On each side of a breaker's cradle a carriage slides 50 mm forward and carries a telescopic rail. One design for both, 6,000 a year, indoors.

Positions y/z from cradle front and floor, connected:

- Guide grooves: 5.26 mm wide, floors at z 92 and 180, from y 1 to 323.
- Stop post: 12 mm, at 234/163, to act 1.5 mm beyond either end of travel.
- Rail pins: inner face, 26/128 and 86/128; 7 mm shanks, spun over flush.
- Rail latch, in the carriage's plane: 20 mm boss at 24/154. Its nose, y 48.2 to 59, drops to z 150 to hold the rail from sliding forward.
- Drive lug: joins the inner face at y 181 to 244, below z 108.
- Rail grip: rear face y 13.

Drawn out, the breaker puts 186 N about 95 mm ahead of the front pin (estimated).

The carriage is a flat slide, laser-cut from 4.76 mm S355 and zinc plated. It has 0.25 mm of play to each side of its groove and 0.3 mm in height. At 302 mm long it keeps about 265 mm in the guides when fully out, so it stays level.

The drawn-out breaker levers on the two rail pins, 60 mm apart. The rear pin takes 186 × 95 / 60 = 295 N and the front one 295 + 186 = 481 N, small loads for 7 mm shanks. Their holes are countersunk on both faces, so one plate serves left and right.

A slot 13 mm wide over the stop post, with its ends at y 226.5 and 291.5, gives the 1.5 mm of overtravel. It leaves 0.5 mm above and below the post, more than the carriage's play in height. The drawn-out breaker tips the carriage's rear up, by about 0.26 mm at the post, before the upper guide holds it. A 12.3 mm slot would leave only 0.15 mm, and the post would catch the carriage first.

The upper front corner is cut away for the latch. A tooth stands there with its rear face at y = 48 and its top at z = 156. The latch's nose overlaps it by 6 mm and holds the rail.

CAD program (FreeCAD, mm):

```python
"""Carriage."""

import math
import FreeCAD as App
import Part
from FreeCAD import Vector

PLATE5 = 4.76
RACK_TRAVEL = 50
OVERTRAVEL = 1.5
GUIDE_Z = 136
GUIDE_PITCH = 98
GUIDE_FLOOR = 5
RAIL_PINS = [(26, 128), (86, 128)]
RIVET_HOLE = 7
RIVET_SINK = 8.8
STOP_BOLT_AT = (234, 163)


def outline(*corners):
    """A polygon in the YZ plane; a third number rounds that corner."""
    points = [Vector(0, c[0], c[1]) for c in corners]
    pieces = []
    for i, corner in enumerate(corners):
        p = points[i]
        if len(corner) < 3:
            pieces.append((p, None, p))
            continue
        radius = corner[2]
        u = (points[i - 1] - p).normalize()
        v = (points[(i + 1) % len(points)] - p).normalize()
        half = u.getAngle(v) / 2
        inward = (u + v).normalize()
        start = p + u * (radius / math.tan(half))
        end = p + v * (radius / math.tan(half))
        middle = p + inward * (radius / math.sin(half) - radius)
        pieces.append((start, middle, end))
    edges = []
    for (start, middle, end), following in zip(pieces, pieces[1:] + pieces[:1]):
        if middle:
            edges.append(Part.Arc(start, middle, end).toShape())
        edges.append(Part.LineSegment(end, following[0]).toShape())
    return Part.Face(Part.Wire(edges))


def slot(y1, y2, z, width):
    """A slot along Y in the YZ plane, between the centres of its round ends."""
    r = width / 2
    return Part.Face(Part.Wire([
        Part.LineSegment(Vector(0, y1, z - r), Vector(0, y2, z - r)).toShape(),
        Part.Arc(Vector(0, y2, z - r), Vector(0, y2 + r, z), Vector(0, y2, z + r)).toShape(),
        Part.LineSegment(Vector(0, y2, z + r), Vector(0, y1, z + r)).toShape(),
        Part.Arc(Vector(0, y1, z + r), Vector(0, y1 - r, z), Vector(0, y1, z - r)).toShape(),
    ]))


low, high = GUIDE_Z - GUIDE_PITCH / 2 + GUIDE_FLOOR, GUIDE_Z + GUIDE_PITCH / 2 - GUIDE_FLOOR - 0.3
through = Vector(PLATE5, 0, 0)

p = outline((16, low, 2), (318, low, 2), (318, high, 2), (62, high, 2), (62, 149, 2), (48, 149, 1),
            (48, 156), (38, 156), (35, 152), (35, 143, 2), (16, 143, 2)).extrude(through)

y, z = STOP_BOLT_AT
# 0.5 above and below the 12 mm stop post: more than the play in height, so that the guides hold the carriage level
p = p.cut(slot(y + 0.5 - OVERTRAVEL, y + RACK_TRAVEL + OVERTRAVEL - 0.5, z, 13).extrude(through))

# Rivet holes, countersunk on both sides
sunk = (RIVET_SINK - RIVET_HOLE) / 2
for y, z in RAIL_PINS:
    p = p.cut(Part.makeCylinder(RIVET_HOLE / 2, PLATE5, Vector(0, y, z), Vector(1, 0, 0)))
    p = p.cut(Part.makeCone(RIVET_SINK / 2, RIVET_HOLE / 2, sunk, Vector(0, y, z), Vector(1, 0, 0)))
    p = p.cut(Part.makeCone(RIVET_SINK / 2, RIVET_HOLE / 2, sunk, Vector(PLATE5, y, z), Vector(-1, 0, 0)))

result = p
Part.show(result)
```
